A drone that sprays crops measures its height with a sealed radar that must look straight down, beside an upright face on the tank. This part carries it. Let the upright face be y = 0 and the radar's level top z = 0. The face has two M4 threads at x = ±20, z = 22. The radar is 64 × 52 × 16 mm and weighs 70 g; its top has two M3 threads at x = ±25, y = 34, 6 mm deep. Nothing may stand above z = 38, where a pump's mounting begins, and both pairs of screws need a straight driver. Spray, rain and rotor vibration are constant, with shocks of 3 g. The need is 150 a year.

Two faces at a right angle make this an L of sheet with one bend. I take 2 mm 5052-H32, which bends over a 2 mm inside radius without cracking and stands the wet; it is laser-cut, bent and anodised.

The shelf is 62 mm wide and 50 mm deep, and the radar hangs under it on two screws through 3.4 mm holes. The upright is 32 mm high, with 4.5 mm holes for the M4 screws, and stays 6 mm under the pump's mounting. The radar is screwed on first, from above; then a driver reaches the other pair from the side.

At 3 g the radar weighs 2.1 N. On a 34 mm lever that is 0.07 N m, and the 41 mm³ section sees under 2 MPa.

The model, in build123d:

```python
"""Radar bracket. The upright lies on y = 0, the shelf on z = 0."""

from build123d import *

BRACKET_T = 2
BRACKET_BEND = 2
BRACKET_SIZE = (62, 50, 32)
RADAR_HOLES = (20, 50)
BRACKET_HOLES = (40, 22)
CUT = Mode.SUBTRACT


def corners(builder, *points):
    """The sketch's corners nearest to these points."""
    return [builder.vertices().sort_by_distance(p)[0] for p in points]


RADAR_SCREWS = [(s * RADAR_HOLES[1] / 2, RADAR_HOLES[0] + 14) for s in (1, -1)]
BRACKET_SCREWS = [Pos(s * BRACKET_HOLES[0] / 2, 0, BRACKET_HOLES[1]) * Rot(-90, 0, 0) for s in (1, -1)]

width, shelf, upright = BRACKET_SIZE
with BuildPart() as bracket:
    with BuildSketch(Plane.YZ) as side:
        with BuildLine():
            Polyline((0, 0), (shelf, 0), (shelf, BRACKET_T), (BRACKET_T, BRACKET_T), (BRACKET_T, upright), (0, upright), close=True)
        make_face()
        fillet(corners(side, (BRACKET_T, BRACKET_T)), BRACKET_BEND)
        fillet(corners(side, (0, 0)), BRACKET_BEND + BRACKET_T)
    extrude(amount=width / 2, both=True)
    with Locations(*RADAR_SCREWS):
        Cylinder(3.4 / 2, 3 * BRACKET_T, mode=CUT)
    with Locations(*BRACKET_SCREWS):
        Cylinder(4.5 / 2, 3 * BRACKET_T, mode=CUT)

result = bracket.part
```
